- Keeps dust and splashes (IP54) out of the electronics in a robot's foot, between the casting and its removable bottom plate.
- The opening, measured from the foot's axis: a Ø168 circle joined to a 76 mm wide rectangle that reaches 150 mm to the rear, its corners rounded to 8 mm.
- A rebate in the casting follows this opening, 2 mm wide and 1.4 mm deep.
- The plate must seat metal to metal on the casting outside the rebate. Eight M3 screws, about 5 mm out from the opening, pull it up.
- The plate comes off for service, and the seal must stay on the casting while the foot is upside down or upright.
- One per robot, 300 robots a year.

A plate that seats on metal leaves a room of fixed height, so the seal has to be soft and thicker than that room. Closed-cell foam of 2 mm is pressed into the 1.4 mm rebate, a squeeze of 30 %. The screws can't crush it further, and water can't soak through.

The strip follows the opening and is 2 mm wide along its runs, which fills the rebate and stays clear of the screws. It is cut in one piece, since a joint in a strip would be the first place to leak. A laser cuts the outline from sheet without a die, which suits 300 a year. The sheet has an adhesive back, so the gasket stays in the casting when the plate is taken off.

The part in FreeCAD (millimetres):

```python
"""Bottom gasket."""

import math

import FreeCAD as App
import Part
from FreeCAD import Vector

HATCH = (168, 76, 150)  # the opening under the foot: diameter of its circle, and width of its rectangle and reach to the rear (+Y) from the foot's axis
GASKET_WIDTH = 2
GASKET_THICK = 2


def hatch(z, grow=0):
    radius = HATCH[0] / 2 + grow
    x = HATCH[1] / 2 + grow
    y = HATCH[2] + grow
    fillet = 8

    # fillet between the circle and the side of the rectangle
    cx = x + fillet
    cy = math.sqrt((radius + fillet) ** 2 - cx ** 2)
    k = radius / (radius + fillet)
    middle = (math.pi + math.atan2(-cy, -cx) % (2 * math.pi)) / 2

    # fillet at the rear corner
    d = fillet * (1 - math.sqrt(0.5))

    right = [
        Vector(cx * k, cy * k, z),
        Vector(cx + fillet * math.cos(middle), cy + fillet * math.sin(middle), z),
        Vector(x, cy, z),
        Vector(x, y - fillet, z),
        Vector(x - d, y - d, z),
        Vector(x - fillet, y, z),
    ]
    left = [Vector(-p.x, p.y, p.z) for p in right]

    edges = [
        Part.Arc(right[0], right[1], right[2]).toShape(),
        Part.makeLine(right[2], right[3]),
        Part.Arc(right[3], right[4], right[5]).toShape(),
        Part.makeLine(right[5], left[5]),
        Part.Arc(left[5], left[4], left[3]).toShape(),
        Part.makeLine(left[3], left[2]),
        Part.Arc(left[2], left[1], left[0]).toShape(),
        Part.Arc(left[0], Vector(0, -radius, z), right[0]).toShape(),
    ]
    return Part.Face(Part.Wire(edges))


level = 0

part = hatch(level, GASKET_WIDTH).extrude(Vector(0, 0, GASKET_THICK))
part = part.cut(hatch(level).extrude(Vector(0, 0, GASKET_THICK)))

result = part
Part.show(result)
```
